Between the turning output of a robot's base joint and the shoulder casting above it goes one connecting part. It carries 335 N m of torque and 350 N m in tilt.

Datum: the face of the bearing's inner ring, Ø70 to Ø82, which must be clamped; z upward. The output hub ends 0.1 mm below it and has a Ø52 recess, 3 deep from the datum, sixteen M5 threads on Ø61 and a 4 mm dowel on the same circle, midway between two.  A lip seal runs on a Ø80 track between z = 1 and 5, and fixed parts end at z = 5.

The casting's skirt, bore 107, slides down from above as far as z = 5.5; its inner shoulder, Ø101 to Ø107, rests at z = 23. Twelve countersunk M5×12 screws come in radially at z = 14.25, every 30°, with a 4 mm dowel midway between two, in line with the hub's. Wires pass up the middle. Keep coolant out of the joint. 200 a year.

Two patterns meet here: axial screws into the hub and radial screws from the skirt. A stepped flange with a thick rim serves both. It is turned from 7075 for its threads, and hard anodised because the seal's lip slides on the Ø80 collar.

The collar's lower face clamps the bearing's inner ring. A Ø51.97 pilot centres the flange in the hub.

The web is 13.5 mm thick, from the datum up to z = 13.5. Its recess leaves room for the sixteen screw heads, and a 38 mm bore passes the wires.

The rim is Ø106.9, 0.1 mm under the skirt's bore so that the casting goes on by hand. It is 16 to 18 mm thick, enough for 10 mm of radial thread. At its radius the torque is 335 / 0.0535 = 6.3 kN, or about 520 N for each of twelve screws. The tilt loads them more: up to 4 × 350 / (12 × 0.107) = 1.1 kN along the axis, or 1.2 kN together with the torque. Across an M5's 14.2 mm² that is 85 MPa, little for class 10.9.

A 2.1 mm chamfer on the top edge squeezes an O-ring into the skirt's corner.

CAD program (FreeCAD, mm):

```python
"""Large link flange. A roll joint's output: the next link's skirt slides over its rim and is held by a ring of radial screws and a dowel.
The datum, the face of the bearing's inner ring, lies at z = 65 here."""

import math
import FreeCAD as App
import Part
from FreeCAD import Vector


class Sizes:
    """A named set of sizes."""


GAP = 0.5  # between faces that turn on each other
PLAY = 0.03
MOUNT_PLAY = 0.1
LEAD_IN = 0.5
PITCH = {2.5: 0.45, 3: 0.5, 4: 0.7, 5: 0.8, 6: 1, 10: 1.5}  # cap screws are of class 12.9, countersunk ones of 10.9
CRUSH = 2.1  # a chamfer that squeezes an O-ring into a corner
SUNK = 0.3  # countersunk heads lie under a curved face
BAND_SEAT = 1.2
BOSS_RECESS = 1.5  # centres the flexspline
LOCK = 5
NOSE_SHOULDER = 2.5  # behind the crossed roller bearing
OUTPUT_PILOT = 2.5


def joint_size(d, skirt, skirt_wall, play, ring, gear_length, race, collar, plate, output, pilot, web):
    """The catalogue sizes of a joint's parts, and the stations along its axis that follow from them."""
    s = Sizes()
    s.d, s.skirt, s.skirt_wall, s.play, s.ring = d, skirt, skirt_wall, play, ring
    s.gear_length, s.race, s.collar, s.plate = gear_length, race, collar, plate
    s.output, s.pilot, s.web = output, pilot, web
    s.hub_z = s.gear_length - BOSS_RECESS
    s.race_z = s.hub_z + s.plate + GAP + NOSE_SHOULDER
    s.face_z = s.race_z + s.race[2]
    s.nose_z = s.face_z + LOCK
    s.link_z = s.nose_z + GAP
    s.spigot = s.d - 2 * s.skirt_wall
    s.ring_angles = [(k + 0.5) * 360 / s.ring[0] for k in range(s.ring[0])]
    return s


LARGE = joint_size(  # J1 and J2
    d=118, skirt=17.5, skirt_wall=5.5, play=MOUNT_PLAY, ring=(12, 5, 12),
    gear_length=44, race=(70, 100, 13), collar=80, plate=6.5,
    output=(16, 61, 5, 25), pilot=52, web=8)
DOWEL = 4  # clocks each link on its joint
LINK_DOWEL_AT = [180]


def polar(radius, angle, z=0):
    return Vector(radius * math.cos(math.radians(angle)), radius * math.sin(math.radians(angle)), z)


def outline(*corners):
    """Half the section of a turned shape. A corner is (diameter, z); a third number is its chamfer."""
    points = []
    for i, (d, z, *edge) in enumerate(corners):
        corner = Vector(d / 2, 0, z)
        if edge:
            for near_d, near_z, *_ in (corners[i - 1], corners[(i + 1) % len(corners)]):
                along = Vector(near_d / 2, 0, near_z) - corner
                along.normalize()
                points.append(corner + along * edge[0])
        else:
            points.append(corner)
    return Part.Face(Part.makePolygon(points + points[:1]))


def turned(*corners):
    return outline(*corners).revolve(Vector(0, 0, 0), Vector(0, 0, 1), 360)


def circle_of(count, d, z):
    """Places on a bolt circle, half a step off x."""
    return [App.Placement(polar(d / 2, (k + 0.5) * 360 / count, z), App.Rotation()) for k in range(count)]


def radial(radius, angle, z):
    turn = App.Rotation(Vector(0, 0, 1), angle) * App.Rotation(Vector(0, 1, 0), 90)
    return App.Placement(polar(radius, angle, z), turn)


def spokes(angles, d, z):
    return [radial(d / 2, angle, z) for angle in angles]


def holes(places, d, depth, thread=0, point=140):
    """A pattern of holes, each going down from its place. With a thread depth, d is the thread's size."""
    end = round(d - PITCH[d], 2) if thread else d
    tapped = [(d, -thread), (end, -thread)] if thread else []
    tip = round(end / 2 / math.tan(math.radians(point / 2)), 3)
    cutter = turned((0, 0.2), (d, 0.2), *tapped, (end, -depth), (0, -depth - tip))
    return [cutter.transformed(place.toMatrix()) for place in places]


def clear(size):
    return {2.5: 2.7, 3: 3.4, 4: 4.5, 5: 5.5, 6: 6.6}[size]


def spigot_holes(s, z, depth, thread):
    """A ring of tapped holes, and the seat of its dowel."""
    return [*holes(spokes(s.ring_angles, s.spigot, z), s.ring[1], depth, thread=thread, point=118),
            *holes(spokes(LINK_DOWEL_AT, s.spigot, z), DOWEL - 0.02, depth, point=118)]


def output_screws(s, z):
    return circle_of(*s.output[:2], z)


def output_dowel(s, z):
    return circle_of(1, s.output[1], z)


def collar(s):
    """Pilot, clamping face and seal track of whatever is screwed to an output hub."""
    return [(s.pilot - 14, s.face_z - OUTPUT_PILOT, LEAD_IN), (s.pilot - PLAY, s.face_z - OUTPUT_PILOT, LEAD_IN),
            (s.pilot - PLAY, s.face_z), (s.collar, s.face_z, LEAD_IN), (s.collar, s.link_z)]


def collar_holes(s, z):
    return [*holes(output_screws(s, z), clear(s.output[2]), z - s.face_z + 1),
            *holes(output_dowel(s, z), DOWEL + 0.02, z - s.face_z + 1)]


def flange_rim(s):
    return s.ring[2] - s.skirt_wall + BAND_SEAT + SUNK


def link_flange_holes(s):
    return [*collar_holes(s, s.link_z + s.web),
            *spigot_holes(s, s.link_z + s.skirt / 2, flange_rim(s) + 4, thread=flange_rim(s) + 2)]


s = LARGE

top, web, recess = s.link_z + s.skirt, s.link_z + s.web, s.output[1] + 2 * s.output[2]
flange = turned(*collar(s), (s.spigot - s.play, s.link_z, 0.3), (s.spigot - s.play, top, CRUSH),
                (recess + 4, top), (recess, web), (s.pilot - 14, web, 1))
flange = flange.cut(link_flange_holes(s))

result = flange
Part.show(result)
```
